- A glowing keyhole-shaped frame on a toy robot's chest, lit by coloured lamps inside the chest.
- Coordinates: x from the middle, y to the back, z from the floor, mm.
- It lies in a channel 3.5 mm wide. The channel's outer edge runs 0.1 mm outside the corners (±6.5, 223), (±12.5, 243), (±26.5, 252), (±24.5, 283), radii 5.5, 8, 14, 22. That is its size at y −28; from there both edges of the channel lean in by 1° toward the front.
- The channel's floor is the curved chest wall, 2 mm thick. At the middle it lies at y −31.5 at z 225, −38 at z 242, −41 at z 262 and −37.5 at z 279.
- The pad inside the channel stands 2.5 mm above that floor, the panel outside it 1.9 mm.
- Three 2.4 mm holes pass the wall at (±23.6, 264) and (0, 224.9).
- No load but fingers. 100,000 a year.

Light has to come through, so the ring is polycarbonate, moulded in one piece. It is 3.2 mm wide in the 3.5 mm channel. Its back follows the chest at 0.05 mm and its face stands 1.5 mm proud. That keeps it 0.4 mm below the panel and 1 mm below the pad, where fingers and floors don't scratch it first.

Three 2 mm pegs pass the holes and end inside the chest, at y −36 for the upper pair and −28.5 for the lower one. They bring light through the wall, and a peg's tip is a hidden place for the gate. They don't position the ring: the holes leave 0.2 mm all round, while the pad inside fits with 0.15 mm all round and centres it. Glue on the back then holds it. How evenly it glows has to be judged on the first mouldings.

The model, in CadQuery:

```python
"""Light ring."""

import math
import cadquery as cq


def tan(degrees):
    return math.tan(math.radians(degrees))


END_DRAFT = 1.0
TORSO = [(207, -37, 37, -20, 22, (4, 3.4)), (214, -38.5, 38.5, -24, 25, (4, 3.4)), (225, -44, 44, -31.5, 29, (4, 3.2)),
         (242, -49, 49, -38, 33, (4, 3)), (262, -53, 53, -41, 34, (4, 3)), (279, -54, 54, -37.5, 33.5, (4, 3)),
         (292, -54, 54, -30, 31, (3.8, 3)), (306, -53, 53, -27, 30, (3, 2.8))]
TORSO_TOP = (15, 2, 2.6)
KEYHOLE = [(-6.5, 223, 5.5), (6.5, 223, 5.5), (12.5, 243, 8), (26.5, 252, 14), (24.5, 283, 22), (-24.5, 283, 22), (-26.5, 252, 14), (-12.5, 243, 8)]
RING_W = 3.4
UPRIGHT = cq.Plane((0, 0, 0), (0, 0, 1), (0, 1, 0))     # rows of z, x, y


def inset(corners, by):
    """An outline of corners (u, v, radius), anticlockwise, moved inward."""
    out = []
    for a, b, c in zip(corners[-1:] + corners, corners, corners[1:] + corners):
        at = cq.Vector(*b[:2])
        p, q = (at - cq.Vector(*a[:2])).normalized(), (cq.Vector(*c[:2]) - at).normalized()
        moved = at + cq.Vector(-p.y - q.y, p.x + q.x) * (by / (1 + p.dot(q)))
        out.append((moved.x, moved.y, b[2] - math.copysign(1, p.cross(q).z) * by))
    return out


def outline(corners, height=0):
    """The closed wire through corners (u, v, radius)."""
    arcs = []
    for a, b, c in zip(corners[-1:] + corners, corners, corners[1:] + corners):
        at = cq.Vector(*b[:2])
        p, q = (cq.Vector(*a[:2]) - at).normalized(), (cq.Vector(*c[:2]) - at).normalized()
        half = math.acos(p.dot(q)) / 2
        arcs.append((at + p * (b[2] / math.tan(half)), at + (p + q).normalized() * (b[2] / math.sin(half) - b[2]), at + q * (b[2] / math.tan(half))))
    path = cq.Workplane("XZ", origin=(0, -height, 0)).moveTo(arcs[-1][2].x, arcs[-1][2].y)
    for start, middle, end in arcs:
        path = path.lineTo(start.x, start.y).threePointArc((middle.x, middle.y), (end.x, end.y))
    return path.close().val()


def slab(corners, h0, h1, draft=1.0):
    """An outline, true to size at height h0, drawn to h1 while it leans in by the draft."""
    far = inset(corners, abs(h1 - h0) * tan(draft))
    return cq.Workplane(obj=cq.Solid.makeLoft([outline(corners, h0), outline(far, h1)], True))


def spaced(fine, steps, count):
    """Points at even distances along a fine run of points that lie the given steps apart."""
    run = [0]
    for step in steps:
        run.append(run[-1] + step)
    points = []
    for k in range(count):
        s = run[-1] * k / (count - 1)
        i = min(sum(r <= s for r in run), len(run) - 1) - 1
        t = (s - run[i]) / (run[i + 1] - run[i])
        points.append([a + (b - a) * t for a, b in zip(fine[i], fine[i + 1])])
    return points


def section(x, y0, y1, z0, mid, power, slope):
    """The outline across X at x: y0 to y1 wide at height mid, down to z0. power: 2 an ellipse, 6 nearly square. It leans in from mid by slope."""
    y, half, high = (y0 + y1) / 2, (y1 - y0) / 2, z0 - mid
    lean = min(slope * abs(high), 0.6 * half)
    turns = [k * math.pi / 200 for k in range(201)]
    rise = [math.sin(t) ** (2 / power) if 0 < k < 200 else 0 for k, t in enumerate(turns)]
    fine = [(y + (half - lean * r) * math.copysign(abs(math.cos(t)) ** (2 / power), math.cos(t)), mid + high * r) for t, r in zip(turns, rise)]
    steps = [math.dist(a, b) for a, b in zip(fine, fine[1:])]
    points = [cq.Vector(x, *p) for p in spaced(fine, steps, 13)]
    ways = [cq.Vector(0, -lean, way * high).normalized() * (sum(steps) / 12) for way in (1, -1)]
    curve = cq.Edge.makeSpline(points, tangents=ways, parameters=[float(k) for k in range(13)], scale=False)
    return cq.Wire.assembleEdges([curve, cq.Edge.makeLine(cq.Vector(x, y0, mid), cq.Vector(x, y1, mid))])


def through(rows, x):
    """The row at x, on curves that pass through the given rows and never overshoot them."""
    rates = [[(v - u) / (b[0] - a[0]) for u, v in zip(a, b)] for a, b in zip(rows, rows[1:])]
    slopes = [rates[0], *([2 * p * q / (p + q) if p * q > 0 else 0 for p, q in zip(a, b)] for a, b in zip(rates, rates[1:])), rates[-1]]
    k = min(max(sum(r[0] <= x for r in rows) - 1, 0), len(rows) - 2)
    h = rows[k + 1][0] - rows[k][0]
    t = (x - rows[k][0]) / h
    return [(1 + 2 * t) * (1 - t) ** 2 * a + t * (1 - t) ** 2 * h * p + t * t * (3 - 2 * t) * b + t * t * (t - 1) * h * q
            for a, b, p, q in zip(rows[k], rows[k + 1], slopes[k], slopes[k + 1])]


def laid(rows, wall, mid, end, count):
    """Rows at even steps along the outline, moved inward by wall. The end (depth, fullness across, fullness in height) closes round; the start is cut square."""
    rows = [(*r[:5], *r[5]) for r in rows]
    x0, x1 = rows[0][0] - abs(wall) / 2, rows[-1][0] - wall
    fine = []
    for k in range(241):
        x = x0 + (x1 - x0) * (1 - math.cos(math.pi * (0.012 + 0.976 * k / 240))) / 2
        row, before, after = through(rows, x), through(rows, x - 2), through(rows, x + 2)
        y0, y1, z0, z1 = (row[i] + wall * math.hypot(1, (after[i] - before[i]) / 4) * (1 if i % 2 else -1) for i in range(1, 5))
        fy = fz = 1
        left = x1 - x
        if left < end[0] - wall:
            fy, fz = ((1 - (1 - left / (end[0] - wall)) ** p) ** (1 / p) for p in end[1:])
        y = (y0 + y1) / 2
        if min(fy, fz) > 0.1:
            fine.append((x, y + (y0 - y) * fy, y + (y1 - y) * fy, mid + (z0 - mid) * fz, mid + (z1 - mid) * fz, *row[5:]))
    steps = [math.hypot(b[0] - a[0], max(abs(v - u) for u, v in zip(a[1:5], b[1:5]))) for a, b in zip(fine, fine[1:])]
    return spaced(fine, steps, count)


def trunk(wall, mid=0.9, draft=2.0, count=26):
    """The smooth front half of the torso, moved inward by wall."""
    rows = laid(TORSO, wall, mid, TORSO_TOP, count)
    first, last = rows[0][0], rows[-1][0]
    wires = []
    for k, r in enumerate(rows):
        a, b = rows[max(k - 1, 0)], rows[min(k + 1, len(rows) - 1)]
        steep = min(math.hypot(1, max(abs(b[1] - a[1]), abs(b[2] - a[2])) / (b[0] - a[0])), 4)
        x = r[0]
        fan = (cq.Location((x, 0, mid), (0, 1, 0), END_DRAFT * (2 * x - first - last) / (last - first))
               * cq.Location((-x, 0, -mid)))
        wires.append(section(*r[:4], mid, r[6], tan(draft) * steep).moved(cq.Location(UPRIGHT) * fan))
    return cq.Workplane(obj=cq.Solid.makeLoft(wires))


def keyhole(by):
    return slab(inset(KEYHOLE, by), 28, 48, 1)


RING_PEGS = [(-23.6, 264), (23.6, 264), (0, 224.9)]
RING_PEG_TIPS = (36, 36, 28.5)
RING_PEG_D = 2

room = trunk(-0.05)
for at, h in zip(RING_PEGS, RING_PEG_TIPS):
    room = room.cut(cq.Workplane("XZ", origin=(0, -h, 0)).moveTo(*at).circle(RING_PEG_D / 2).extrude(50 - h))

ring = keyhole(0.05).cut(keyhole(RING_W - 0.15))
result = trunk(-1.5).intersect(ring).cut(room)
```
